The part makes a steel blade and its shaft airtight in a vane actuator's chamber, through 270° of swing. Datum: shaft axis and chamber middle.

- Chamber: radius 17.8 mm, floors at ±13.8, R2 corners.
- Blade: 2.9 mm thick, out to radius 16.1 and ±12.2 along the axis, standing in an 11 mm hub.
- Hub flanges: 15.2 mm across, from ±13.8 to ±14.3, then a 14.2 mm step. O-rings begin at ±15.25.
- Necks behind the floors: 16.2 mm, opening by 0.05 mm on the radius over their first 0.3 mm. No air may pass from the chamber along them.
- Stopper: fixed in the chamber, with a seal that presses on hub, flange faces and floors. The gap between flange and neck runs under this seal from one side of the blade to the other, so it must be filled level with the floor.
- At each end of the swing a flat stop face lies 2.8 mm from the blade's middle plane; the landing must be soft.
- Dry air, 0.15 to 1.0 MPa, 5 to 60 °C, grease at assembly only. Drag must stay well below the 0.59 N·m that the air gives at 0.15 MPa.
- 20,000 a year.

Drag and tightness pull against each other, so only narrow lips touch the walls. The rubber is 4.6 mm thick and stands 0.3 mm short of bore and floors. Two lips, 0.6 mm wide with rounded crests, run round tip and ends and are squeezed by 0.2 mm. I estimate the drag at 0.19 N·m with the other seals; that is to be tested.

Nitrile suits the air and temperature. It is transfer moulded and baked onto the primed shaft and blade, so there is no joint to leak. A forked slide forms both lips and draws off the vane's tip, which keeps flash off their crests.

A collar wraps each flange's rim, 0.65 mm thick, and fills the neck up to the floor with 0.10 to 0.14 mm of squeeze. Its far end tapers to lead it in. A round cushion on each face, 4.5 mm across and 0.5 high, meets the stop face.

CAD program (CadQuery, mm):

```python
"""Vane seal."""

from math import sqrt
import cadquery as cq

LEAD_IN = 0.3
BORE_D, BORE_L, BORE_CORNER_R = 35.6, 27.6, 2
NECK_D, NECK_L = 16.2, 3.2
SQUEEZE = 0.2
FLOOR = BORE_L / 2  # this and the next are measured either way from the joint
NECK_END = FLOOR + NECK_L
SHAFT_CHAMFER = 0.5
HUB_D, HUB_CORNER_R, STEP_D = 11, 0.3, 14.2
FLANGE_D, FLANGE_T = NECK_D - 1, 0.5
FLANGE_END = FLOOR + FLANGE_T
CORE_T, CORE_L, CORE_TIP, CORE_FLARE_Y, TANG_L, TANG_Y, TANG_PRESS = 2.9, 24.4, 16.1, 8.5, 21, 0, 0.03
VANE_T, LIP_W, LIP_H, LIP_R = 4.6, 0.6, 0.5, 0.25
CUSHION_D, CUSHION_H, CUSHION_Y = 4.5, 0.5, 10
COLLAR_D, COLLAR_L, COLLAR_LAND = NECK_D + 0.3, 0.8, 0.25
COLLAR_END = FLANGE_END + COLLAR_L


def make_shaft():
    """The shaft's waist, on which the stopper seal runs, between its flanges and O-ring steps, about the chamber's middle."""
    half = [(HUB_D / 2, FLOOR), (FLANGE_D / 2, FLOOR), (FLANGE_D / 2, FLANGE_END),
            (STEP_D / 2, FLANGE_END), (STEP_D / 2, NECK_END), (0, NECK_END)]
    shaft = (
        cq.Workplane("XZ")
        .polyline([(r, -z) for r, z in half[::-1]] + half)
        .close()
        .revolve(360, (0, 0), (0, 1))
        .edges(cq.selectors.RadiusNthSelector(0))
        .fillet(HUB_CORNER_R)
    )
    # Slot with a lead-in for the vane core
    slot_w = CORE_T - TANG_PRESS
    lead_in = 2 * SHAFT_CHAMFER
    slot = (
        cq.Workplane("ZX", origin=(0, TANG_Y, 0))
        .slot2D(TANG_L + slot_w, slot_w)
        .extrude(HUB_D)
    )
    mouth = (
        cq.Workplane("ZX", origin=(0, HUB_D / 2 - SHAFT_CHAMFER, 0))
        .slot2D(TANG_L + slot_w + 2 * lead_in, slot_w + 2 * lead_in)
        .extrude(2 * lead_in)
        .faces("<Y")
        .edges()
        .chamfer(lead_in)
    )
    return shaft.cut(slot).cut(mouth)


def make_vane_core():
    """The blade and its tang, which stops on the slot's floor, about the chamber's middle."""
    half = [(TANG_Y, TANG_L / 2), (HUB_D / 2, TANG_L / 2), (CORE_FLARE_Y, CORE_L / 2), (CORE_TIP, CORE_L / 2)]
    return (
        cq.Workplane("YZ")
        .polyline([(y, -z) for y, z in half] + half[::-1])
        .close()
        .extrude(CORE_T / 2, both=True)
        .edges("|X and (not <Y)")
        .fillet(1.5)
        .edges("|X and <Y")
        .fillet(0.8)
    )


lip_x = (VANE_T - LIP_W) / 2
sag = BORE_D / 2 - sqrt(BORE_D ** 2 / 4 - lip_x ** 2)  # how far the bore has curved in at a lip


def chamber_plate(grow, thickness):
    """A plate of the chamber's section, larger by grow at bore and floors."""
    return (
        cq.Workplane("YZ", origin=(0, -sag, 0))
        .rect(BORE_D / 2 + grow, 2 * (FLOOR + grow), centered=(False, True))
        .extrude(thickness / 2, both=True)
        .edges("|X and >Y")
        .fillet(BORE_CORNER_R + grow)
    )


lip = (
    chamber_plate(SQUEEZE, LIP_W)
    .faces("|X")
    .edges("not <Y")
    .fillet(LIP_R)
    .translate((lip_x, 0, 0))
)
cushion = cq.Workplane(obj=cq.Solid.makeCone(
    CUSHION_D / 2, CUSHION_D / 2 - CUSHION_H / 2, CUSHION_H,
    pnt=cq.Vector(VANE_T / 2, CUSHION_Y, 0), dir=cq.Vector(1, 0, 0),
))
side = lip.union(cushion)

# The root runs from flange to flange, and joins the vane to both collars.
root = (
    cq.Workplane("XY")
    .circle(COLLAR_D / 2)
    .extrude(FLOOR, both=True)
    .intersect(cq.Workplane("XY").box(VANE_T, COLLAR_D, BORE_L, centered=(True, False, True)))
)

# A collar wraps each flange's rim and fills the neck up to the floor, so that no air passes under the stopper seal
collar = (
    cq.Workplane("XZ")
    .polyline([(0, FLOOR), (COLLAR_D / 2, FLOOR), (COLLAR_D / 2, FLOOR + COLLAR_LAND),
               (COLLAR_D / 2 - LEAD_IN, COLLAR_END), (0, COLLAR_END)])
    .close()
    .revolve(360, (0, 0), (0, 1))
)

result = (
    chamber_plate(SQUEEZE - LIP_H, VANE_T)
    .union(side)
    .union(side.mirror("YZ"))
    .union(root)
    .union(collar)
    .union(collar.mirror("XY"))
    .cut(make_shaft())
    .cut(make_vane_core())
)
```
